Two foil-wrapped signal pairs are soldered to a small circuit card inside a cable plug. Until the plug is closed, handling can peel those joints or change the spacing of the pairs. Design the piece that holds the pairs down just behind the joints.

Each pair is a flat oval, 3.4 wide and 1.7 high, lying on the card with its centre 2.2 mm either side of the card's centreline. The card is 10 mm wide. Along the card there are 4.8 mm free, ending 1.2 mm short of the pairs' cut ends, where a resin bead begins. The housing leaves 11.9 mm in width and 4.4 mm above the card.

The piece is put on from above after soldering and stays for good. It carries no cable pull in service. Temperature is 0 to 70 °C, and we need 200,000 a year.

The pairs are already soldered when this piece goes on, so it cannot be threaded over them. It is a bridge with two slots open underneath, pressed down over both pairs and glued to the card.

I mould it in clear polycarbonate, so the assembler can see that both pairs are seated. Each slot follows the pair's oval, 3.4 wide and 1.7 high, and opens to 3.5 at its mouth to find the pair. With the slots 4.4 apart, a web of about 1 mm remains between them. The outer walls are about 1.1 and the roof 1.0, so the piece cools evenly.

It is 10 wide, to line up with the card's edges, and 2.7 high. A length of 3.5 leaves 1.3 of the free space for placing it by hand. All faces draw in one direction, and the outside has 1° of draft.

The model, in OpenSCAD:

```openscad
// Pair former.

$fn = 96;

DRAFT_IN = 1;
EDGE_R = 0.4;
PAIR_W = 3.4;
PAIR_H = 1.7;
PAIR_Y = 2.2;
FORMER_L = 3.5;
FORMER_W = 10;
FORMER_WALL = 1.0;

// A slot that fits a pair, flared at its mouth.
module pair_slot() {
    r = PAIR_H / 2;
    flat = PAIR_W / 2 - r;
    rotate([90, 0, 90])
        linear_extrude(2 * FORMER_L, center = true) {
            polygon([
                [-PAIR_W / 2 - 0.1, -r],
                [PAIR_W / 2 + 0.1, -r],
                [PAIR_W / 2, r],
                [-PAIR_W / 2, r]
            ]);
            hull()
                for (y = [-flat, flat])
                    translate([y, r])
                        circle(r);
        }
}

module former_body() {
    h = PAIR_H + FORMER_WALL;
    hull()
        for (x = [-1, 1], y = [-1, 1])
            translate([x * (FORMER_L / 2 - EDGE_R), y * (FORMER_W / 2 - EDGE_R), 0])
                cylinder(h = h, r1 = EDGE_R, r2 = EDGE_R - h * tan(DRAFT_IN));
}

// Glued to the card, it holds both pairs just behind their joints
module former() {
    difference() {
        former_body();
        for (y = [-PAIR_Y, PAIR_Y])
            translate([0, y, 0])
                pair_slot();
    }
}

former();
```
